- One of two blades of a small lifting rotor that turns clockwise seen from above.
- Datum: rotor axis; z = 0 on the motor's top face.
- Pivot: a shoulder 2.4 mm in diameter and 2.2 mm high, 5.25 mm from the axis, under a 4.2 mm head. The blade must swing freely on it, out under speed and back when it hits something.
- Speed: about 8,000 rpm in hover, 10,500 at most.
- Lift: 0.21 N in hover, 0.36 N at most. The motor gives 5 mN m continuously for the pair.
- Room: the body comes within 69 mm of the axis. When the aircraft is folded, the rotor slides under a ledge at z = 4.5.
- It brushes furniture and should bend, not shatter.
- Yearly need: 800,000.

Lift needs blade area far out, while the body limits the radius. The tip is at 61 mm, 8 mm short of the body. The chord grows to 12.4 mm at 24 mm radius and falls to 5.4 mm at the tip. Pitch falls from about 16° at 24 mm to 8° at the tip, because the outer blade moves faster.

Tough nylon, PA6, takes knocks that would crack a stiffer plastic. Moulding repeats the twisted, cambered section in every blade. Thickness runs from 1.6 mm at the root to 0.85 mm at the tip, with a 0.3 mm trailing edge that still fills.

The eye is 2 mm high with a 2.6 mm hole, so it has 0.2 mm of play both ways on the shoulder. At 10,500 rpm about 0.52 g at 30 mm pulls with 0.00052 × 0.030 × 1,100² = 19 N. The 4 mm² beside the hole carry this at 5 MPa.

The highest point is about 4.35 mm above the motor, which leaves only 0.15 mm under the ledge. The eye's play counts for more: 0.2 mm across 4.4 mm lets the blade tip up or down by 0.9 mm at that point, about 20 mm from the pivot. With the aircraft upright the blade hangs and clears the ledge by about 1 mm; upside down it can catch. The instructions must therefore say to fold the aircraft upright.

The part in CadQuery (millimetres):

```python
"""Clockwise blade. The origin is on the pivot's axis, 5.25 mm from the rotor's, at the height of the motor's top face; the tip points along +x."""

import math
import cadquery as cq

PLAY, RUNNING = 0.1, 0.2  # where pieces are located, and where they move
PIVOT_R, EYE_D, EYE_H = 5.25, 4.6, 2
BLADE = [(PIVOT_R, -1.9, 1.9, 1.1, 1.1, 1.6), (11.4, -3.8, 3.6, 0.7, 2.3, 1.4), (17.6, -6.5, 4.6, 0.5, 3.8, 1.2), (23.8, -7.5, 4.9, 0.5, 4.1, 1.1),
         (30, -7.1, 4.9, 0.8, 4.1, 1.05), (36.2, -6.4, 4.8, 1.2, 4, 1), (42.4, -5.5, 4.5, 1.6, 3.9, 0.95), (48.6, -4.5, 4.2, 2, 3.8, 0.9),
         (54.8, -3.3, 3.9, 2.4, 3.7, 0.9), (61, -1.9, 3.5, 2.8, 3.6, 0.85)]
BLADE_CAMBER, TRAILING_EDGE = 0.035, 0.3
AEROFOIL = [(0, 0), (0.02, 0.39), (0.08, 0.72), (0.18, 0.93), (0.32, 1), (0.55, 0.92), (0.8, 0.6), (1, 0)]  # shares of chord from the nose, and of thickness
PIVOT_D = 2.4


def blade_curve(row, skin):
    """Points along a section from leading to trailing edge: on the camber line (0), the upper face (1) or the lower (-1)."""
    radius, trail, lead, trail_z, lead_z, thickness = row
    camber = BLADE_CAMBER * (lead - trail) * min((radius - PIVOT_R) / 12, 1)
    points = []
    for t, swell in AEROFOIL:
        half = (swell * (thickness - t * TRAILING_EDGE) + t * TRAILING_EDGE) / 2
        points.append(cq.Vector(radius - PIVOT_R, lead + (trail - lead) * t, lead_z + (trail_z - lead_z) * t + 4 * camber * t * (1 - t) + skin * half))
    return points


def make_anticlockwise_blade():
    """Each section is one curve from the thin tail, round the nose and back."""
    steps = [math.sqrt(t) for t, _ in AEROFOIL]
    sections = []
    for row in BLADE:
        points = [*blade_curve(row, 1)[:0:-1], *blade_curve(row, -1)]
        skin = cq.Edge.makeSpline(points, parameters=[*(-step for step in steps[:0:-1]), *steps])
        sections.append(cq.Wire.assembleEdges([skin, cq.Edge.makeLine(points[-1], points[0])]))
    eye = cq.Workplane("XY", origin=(0, 0, RUNNING / 2)).circle(EYE_D / 2).extrude(EYE_H)
    bore = cq.Workplane("XY").circle(PIVOT_D / 2 + PLAY).extrude(5 * EYE_H, both=True)
    return cq.Workplane(obj=cq.Solid.makeLoft(sections)).union(eye).cut(bore)


result = make_anticlockwise_blade().mirror("XZ")
```
